Two shoulder straps loop round a bar behind the seat of an open aircraft. The bar spans a welded aluminium hoop whose inner faces are 410 mm apart; each face is 40 mm deep.

From the bar's middle, the straps sit 74 mm to either side. They are 50 mm wide and must be able to slide round the bar without an edge to cut them. In the worst case each pulls straight forward with 2,500 N. Rain can reach the bar. The yearly need is 10.

Webbing wants a round surface, so this is round tube, 35 mm across with a 3 mm wall, in 6061-T6 to weld to the hoop. It is sawn square to 410 mm and butts against the hoop's flat faces.

Each strap pulls 131 mm from the nearer end. With both ends held by their welds, the end moment is 2,500 × 131 × 279 / 410 = 223 N m. On 2,225 mm³ that is 100 MPa, under the 110 MPa I allow beside a weld. A 2 mm wall would reach 138 MPa. The hoop gives a little, which moves some moment to the middle, where the metal is unwelded.

The hoop closes both ends, so a 4 mm hole vents the tube during welding. It is in the middle of the underside, where a forward pull puts almost no bending stress.

The model, in CadQuery:

```python
"""Harness bar. It stands on one end, with its axis along z from 0; +x is its underside in the aircraft."""

import cadquery as cq

RAIL_W = 40
RAIL_X = 250
HOOP = 25
HOOP_X = RAIL_X - (RAIL_W + HOOP) / 2
BAR_D = 35
BAR_WALL = 3
VENT_D = 4


def round_tube(diameter, wall, length):
    return (
        cq.Workplane("XY")
        .circle(diameter / 2)
        .circle(diameter / 2 - wall)
        .extrude(length)
    )


BAR_L = 2 * HOOP_X - HOOP

vent = (
    cq.Workplane("YZ", origin=(0, 0, BAR_L / 2))
    .circle(VENT_D / 2)
    .extrude(BAR_D)
)

result = round_tube(BAR_D, BAR_WALL, BAR_L).cut(vent)
```
